A gas tank's earth contacts must be joined to the earth bar near the floor. With u measured sideways from the panel's datum and z from the floor, the upper joint is the top of a copper tab at z = 762, with an M10 screw at u = -165. The lower one is the top of the earth bar at z = 35, with an M10 bolt at u = -178. Both lie in one plane, and their washers are 22 mm across. On the way down the conductor passes between the end of a steel rail at u = -200 and a side wall at u = -208. The worst case is 20 kA for 3 s, indoors. The yearly need is 450.

The 8 mm passage between rail and wall decides the thickness: 5 mm copper leaves 1.5 mm on each side. Flat copper 40 mm wide is cut with both 11 mm holes and bent twice to a C, at an inside radius of 5 mm. The long leg is centred at u = -204. Each foot runs 14 mm past its hole, and both washers lie clear of the bends.

The section is 200 mm². At 20 kA that is 100 A/mm², and bare copper reaches about 300 °C after some 3.5 s, so the strap lasts the full 3 s. That takes about 180 mm². A strap 30 mm wide has only 150 mm² and gets as hot after some 2 s; the width makes up for it, since the passage allows little more thickness. The tank's front is 3 mm behind the strap.

The earth bar, 30 x 5 mm, carries the same current and does fall short, at some 2 s. Its designer is asked for 40 x 5 mm, with its top and its middle where they are now, and the designer of the walls for slots 10 mm wider where it passes through. Until the bar is widened, the way to earth as a whole misses the 3 s.

The model, in FreeCAD:

```python
"""Earth strap. From the copper tab of a gas tank's earth contacts, round the end of the steel rail and down to the earth bar"""

import FreeCAD as App
import Part
from FreeCAD import Vector

CLEAR = {5: 5.5, 6: 6.6, 8: 9, 10: 11}
EARTH_BAR_Z = 30
EARTH_STRAP_W = 40  # 200 mm2, for 20 kA over 3 s
EARTH_BAR_T = 5
EARTH_STRAP_U = -204
STRAP_FOOT_U = -178
COMB_U = -165
COMB_T = 10
TAB_Z = 752


def edges_across(shape, u):
    """The edges along y at this u."""
    return [e for e in shape.Edges
            if abs(e.CenterOfMass.y) < 1e-4 and abs(e.CenterOfMass.x - u) < 1e-4
            and abs(e.Length - EARTH_STRAP_W) < 1e-4]


top, foot = (COMB_U, TAB_Z + COMB_T + EARTH_BAR_T / 2), (STRAP_FOOT_U, EARTH_BAR_Z + 1.5 * EARTH_BAR_T)
half = EARTH_BAR_T / 2
outside, inside = EARTH_STRAP_U - half, EARTH_STRAP_U + half

section = [
    (top[0] + 14, top[1] + half),
    (outside, top[1] + half),
    (outside, foot[1] - half),
    (foot[0] + 14, foot[1] - half),
    (foot[0] + 14, foot[1] + half),
    (inside, foot[1] + half),
    (inside, top[1] - half),
    (top[0] + 14, top[1] - half),
]
points = [Vector(u, -EARTH_STRAP_W / 2, z) for u, z in section]
strap = Part.Face(Part.makePolygon(points + points[:1])).extrude(Vector(0, EARTH_STRAP_W, 0))

# Bends, at an inside radius of one thickness
strap = strap.makeFillet(EARTH_BAR_T, edges_across(strap, inside))
strap = strap.makeFillet(2 * EARTH_BAR_T, edges_across(strap, outside))

for u, z in (top, foot):
    strap = strap.cut(Part.makeCylinder(CLEAR[10] / 2, 2 * EARTH_BAR_T, Vector(u, 0, z - EARTH_BAR_T)))

result = strap
Part.show(result)
```
